The front of a robot base needs a removable panel for its controls. Positions are from the panel's middle, right positive as seen from outside, and from the floor plate's top.

- Room: 355 mm between the corner covers, 220 mm high.
- M4 threads behind it at ±166 mm, 44 and 191 mm high.
- A separate recessed channel goes on its back, 246 mm long and 46 mm wide inside, from −155 to +91, centred 177 mm high. The devices in it must be reached from outside. The largest is a 40 mm round socket at −129.
- A key switch for a 22.3 mm hole with a 3.2 mm key notch, 24.1 mm overall, sits at +138, 177 mm high, in the panel itself.
- A depth camera, an oval of 96 x 27 mm, looks out at 0, 117 mm high.
- At least 25 cm² open for air, safe for fingers.
- 50 a year.

Everything here is an outline in a flat plate, so laser cutting alone makes it. The material is 1.5 mm DC01, which welds to the recessed channel, and the two are powder coated together.

The blank is 353 x 219.5 mm, which leaves 1 mm to each corner cover. One oval opening, 240 x 44 mm, serves all the recessed devices. It stays inside the channel's outline, hides its edges and clears the 40 mm socket by 2 mm above and below. The key switch gets its own notched hole, so it cannot turn. The camera's opening is 0.5 mm larger all round.

Air passes through five slots 5 mm wide: four of 84 mm beside and below the camera and one of 296 mm under them, 31 cm² together. A finger does not enter 5 mm. A slim finger enters 9 mm, so there is no wider slot near the bottom; the five slots give enough air without one. Four 4.5 mm holes take the screws.

CAD program (FreeCAD, mm):

```python
"""Connector panel. Drawn as seen from outside, with y = 0 on the ground, 28 mm below the floor plate's top.
CONTROL_YS and CONTROL_WINDOW count positive to the left."""

import math

import FreeCAD as App
import Part
from FreeCAD import Vector

CLEAR = {2: 2.4, 3: 3.4, 4: 4.5, 5: 5.5, 6: 6.6, 8: 9, 10: 11, 12: 12.5}
PANEL_HOLE, PANEL_KEY = 22.3, (3.2, 24.1)  # IEC 60947-5-1, for buttons, switches and sockets: the hole, and its key notch's width and overall height
SKIN = 1.5
SEAM = 1
FLOOR_Z, FLOOR_T = 24, 4
DECK_TOP = 248
FLOOR_TOP = FLOOR_Z + FLOOR_T
PANEL_Y = 177
PANEL_SCREWS = [(166, 72), (166, 219)]
CONTROL_Z, CONTROL_YS = 205, {"Charge socket": [129], "Service socket": [91], "USB socket": [29], "Push button": [-15, -64], "Key switch": [-138]}
CONTROL_WINDOW = (-88, 152)
CONTROL_H = 44
VENTS = [(y, z, 84) for y in (-106, 106) for z in (156, 127)] + [(0, 99, 296)]
CAMERA = (96, 27, 26)
CAMERA_Z = 145


def holes(points, d):
    """Round holes through the panel, as solids to cut."""
    return [Part.makeCylinder(d / 2, SKIN, Vector(x, y, -SKIN)) for x, y in points]


def prism(edges):
    """A closed outline at the panel's back, extruded through its thickness."""
    return Part.Face(Part.Wire(edges)).extrude(Vector(0, 0, SKIN))


def slot(x, y, length, height):
    """A slot with round ends, centred on x, y, as a solid to cut."""
    r = height / 2
    a = length / 2 - r
    p1 = Vector(x - a, y - r, -SKIN)
    p2 = Vector(x + a, y - r, -SKIN)
    p3 = Vector(x + a, y + r, -SKIN)
    p4 = Vector(x - a, y + r, -SKIN)
    return prism([
        Part.LineSegment(p1, p2).toShape(),
        Part.Arc(p2, Vector(x + a + r, y, -SKIN), p3).toShape(),
        Part.LineSegment(p3, p4).toShape(),
        Part.Arc(p4, Vector(x - a - r, y, -SKIN), p1).toShape(),
    ])


def keyed_hole(x, y):
    """A panel hole with its key notch at the top, as a solid to cut."""
    r = PANEL_HOLE / 2
    w = PANEL_KEY[0] / 2
    shoulder = y + math.sqrt(r**2 - w**2)
    top = y + PANEL_KEY[1] - r
    p1 = Vector(x - w, shoulder, -SKIN)
    p2 = Vector(x + w, shoulder, -SKIN)
    p3 = Vector(x + w, top, -SKIN)
    p4 = Vector(x - w, top, -SKIN)
    return prism([
        Part.Arc(p1, Vector(x, y - r, -SKIN), p2).toShape(),
        Part.LineSegment(p2, p3).toShape(),
        Part.LineSegment(p3, p4).toShape(),
        Part.LineSegment(p4, p1).toShape(),
    ])


def end_panel_blank():
    width = 2 * PANEL_Y - SEAM
    blank = Part.makeBox(width, DECK_TOP - FLOOR_TOP - 0.5, SKIN, Vector(-width / 2, FLOOR_TOP + 0.5, -SKIN))
    return blank.cut(holes([(s * y, z) for y, z in PANEL_SCREWS for s in (-1, 1)], CLEAR[4]))


cutouts = [keyed_hole(-y, CONTROL_Z) for y in CONTROL_YS["Key switch"]]
cutouts.append(slot(-sum(CONTROL_WINDOW) / 2, CONTROL_Z, CONTROL_WINDOW[1] - CONTROL_WINDOW[0], CONTROL_H))
for y, z, length in VENTS:
    cutouts.append(slot(y, z, length, 5))
cutouts.append(slot(0, CAMERA_Z, CAMERA[0] + 1, CAMERA[1] + 1))

panel = end_panel_blank().cut(cutouts)

result = panel
Part.show(result)
```
